Seven beams run across the frame of a heavy cart under its deck. Each needs a lower flange.

- Web: 15 mm thick, 179 high, standing on the middle of the flange. The deck above it is 16 thick and acts as the upper flange.
- Ends: the flange fits between the lower flanges of two side beams, 1830 mm apart, and is welded to both.
- Load: a coil at mid-span bends one beam by up to 36 kN m in a hard stop, with the flange in tension.
- Room: where a caster is mounted, two beams stand 680 apart between centres, and at least 480 must stay open between their flanges.
- Painted with the frame, indoors.
- 280 a year.

This is a tension strip, so its area does the work. From the deck's middle to the flange's middle is 8 + 179 + 7.5 = 194.5 mm. 36 kN m over that lever is 185 kN, and on 150 × 15 mm it makes 82 MPa. S235 carries that with room for shocks.

The 150 mm width leaves a ledge of 67 mm on each side of the web for its fillet welds, and 530 mm open between neighbours at a caster, more than the 480 asked.

The length is the full 1830 between the side beams. The piece is a plain rectangle cut from plate, without holes, so it can go in either way round.

The model, in build123d:

```python
"""Cross flange."""

from build123d import *

BODY_X = 1135
FLANGE_W = 220
FLANGE_T = 15
CROSS_FLANGE_W = 150
FLANGE_X = BODY_X - FLANGE_W


def holes(points, d):
    """Through holes along z in the piece that is being built."""
    with Locations(*points):
        Hole(d / 2)


w = 2 * FLANGE_X
h = CROSS_FLANGE_W
t = FLANGE_T
corner = 0
drilled = ()

with BuildPart() as piece:
    with BuildSketch():
        RectangleRounded(w, h, corner) if corner else Rectangle(w, h)
    extrude(amount=t)
    for points, d in drilled:
        holes(points, d)

result = piece.part
```
